- End flange of a mains coil: it keeps the layers from sliding off their tube. Each of the heater's two coils has one below and one above.
- Datum: the centre of the coil's glass-epoxy tube, which is 50 mm wide and 55 mm deep outside, with 3.5 mm corners.
- The winding is 8 mm deep all round, under 0.5 mm of glass tape.
- Both leads leave through the lower flange, 32 mm in front of centre and 6 mm to either side. They measure 3 mm over their insulation. Start and finish change sides between the two coils.
- Housing walls stand at least 38.5 mm to the side, and 45 mm in front and behind.
- The lower flange bears the coil's 1.45 kg, or 14 N. The coil cuts out at 130 °C and is varnished and baked.
- The yearly need is 2,000; moulds are not affordable.

Four flanges go into each heater, so one shape should serve top and bottom, left and right. Each has both lead holes, placed symmetrically. The holes in the upper flanges stay empty, which costs less than a second part.

It is routed from 2 mm glass-epoxy sheet. This needs no mould, insulates, and bears the baking of the varnish. It also bonds well to a glass-epoxy tube.

The opening is 50.4 × 55.4 mm, which leaves 0.2 mm a side for glue. The outside is 71 × 76 mm, so the rim stands 2.5 mm beyond the winding and 2 mm beyond its tape, yet 3 mm short of the nearest wall. The outer corners have a 14 mm radius, concentric with the tube's, which keeps the rim equally wide all round.

The lead holes are 4 mm wide for 3 mm leads. They lie about mid-depth in the winding, with 2.3 mm of material towards the tube and 4 mm towards the outer edge.

The part in OpenSCAD (millimetres):

```openscad
// Bobbin cheek.

$fn = 96;

POLE_W = 45;
POLE_D = 50;  // thickness of the stack
BOBBIN_PLAY = 1;
BOBBIN_R = 2;
BOBBIN_T = 1.5;
COIL_BUILD = 8;
CHEEK_T = 2;
CHEEK_RIM = 10.5;
CHEEK_PLAY = 0.2;
LEAD_HOLE = 4;
LEAD_X = 6;
LEAD_Y = POLE_D / 2 + BOBBIN_PLAY + BOBBIN_T + COIL_BUILD / 2 + 0.5;
SIDES = [-1, 1];
eps = 0.01;

module rounded_rectangle(w, d, r) {
    offset(r = r)
        square([w - 2 * r, d - 2 * r], center = true);
}

// The outline of a core leg, at a distance from the bobbin's bore.
module leg_outline(grow) {
    rounded_rectangle(
        POLE_W + 2 * (BOBBIN_PLAY + grow),
        POLE_D + 2 * (BOBBIN_PLAY + grow),
        BOBBIN_R + grow
    );
}

// A band round a core leg, between two distances from the bobbin's bore.
module round_leg(inside, outside) {
    difference() {
        leg_outline(outside);
        leg_outline(inside);
    }
}

module cheek() {
    difference() {
        linear_extrude(height = CHEEK_T)
            round_leg(BOBBIN_T + CHEEK_PLAY, BOBBIN_T + CHEEK_RIM);
        for (s = SIDES)
            translate([s * LEAD_X, -LEAD_Y, -eps])
                cylinder(h = CHEEK_T + 2 * eps, r = LEAD_HOLE / 2);
    }
}

cheek();
```
